- The main member of a sheet loader's cantilever arm. Its inside also stores vacuum, at least 10 litres at -85 kPa, for when power fails.
- Datum: the root, where it is welded to an upright flange 170 wide and 200 high, flush at the bottom.
- Two cross beams hang against its underside, 1,234 and 1,894 mm from the root. Each brings 880 N, of which 736 N is the sheet.
- A plate closes the tip, just past the outer beam.
- On one side, two G1/8 ports about 870 mm out, 40 mm apart, for swivel elbows.
- The sheet's weight may lower the point midway between the beams by 3 mm at most.
- Half a million lifts between overhauls.
- One a machine, 100 a year.

Bending and an airtight inside both point to a closed section, so this is rectangular hollow section in S235, sawn to 1,972 mm. It welds easily and needs no tooling.

It stands 140 mm high, 60 wide and 6 thick. The beams bring 880 × (1.234 + 1.894) = 2.75 kN m to the root and the tube's own weight 0.3, so the stress is about 3,100/72 = 43 MPa, low enough for half a million lifts. The sheet alone lowers the middle of the beams by 1.8 mm.

The 48 × 128 mm inside holds 12 litres over that length.

The two ports are 854 and 894 mm from the root and only 12 mm above mid-height, where bending hardly stresses the wall. They also let hot air out while the ends are welded shut.

CAD program (build123d, mm):

```python
"""Arm tube."""

from build123d import *

G18 = 9.73
COLUMN_X = 200
PAD_T = 10
PAD_FACE = -COLUMN_X / 2 - PAD_T
BLOCK_H = 36
ARM_Z = 1496
CARRIAGE_T = 20
CARRIAGE_BACK = PAD_FACE - BLOCK_H
CARRIAGE_FRONT = CARRIAGE_BACK - CARRIAGE_T
FLANGE_T = 20
ARM_W = 60
ARM_H = 140
ARM_WALL = 6
ARM_R = 9
ARM_END = -2158
ARM_ROOT = CARRIAGE_FRONT - FLANGE_T
VALVE_PLATE_X = -535
VALVE_PLATE_Z = 1576
AIR_LINE = 12
PORT_GAP = 20
TANK_PORTS = [(505, AIR_LINE - PORT_GAP / 2), (545, AIR_LINE - PORT_GAP / 2)]
UP = (Align.CENTER, Align.CENTER, Align.MIN)
CUT = Mode.SUBTRACT


def facing(origin, z, x=None):
    """A place whose z axis points the given way."""
    return Plane(origin, x_dir=x or ((0, 1, 0) if z[0] else (1, 0, 0)), z_dir=z).location


TANK_HOLES = [(VALVE_PLATE_X - x - ARM_ROOT, ARM_W / 2, VALVE_PLATE_Z + y - ARM_Z - ARM_H / 2) for x, y in TANK_PORTS]

with BuildPart() as tube:
    with BuildSketch(Plane.YZ):
        RectangleRounded(ARM_W, ARM_H, ARM_R)
        RectangleRounded(ARM_W - 2 * ARM_WALL, ARM_H - 2 * ARM_WALL, ARM_R - ARM_WALL, mode=CUT)
    extrude(amount=ARM_END - ARM_ROOT)
    with Locations(*[facing(at, (0, -1, 0)) for at in TANK_HOLES]):  # the reservoir's G1/8 ports, which also vent it for welding
        Cylinder(G18 / 2, ARM_WALL, align=UP, mode=CUT)

result = tube.part
```
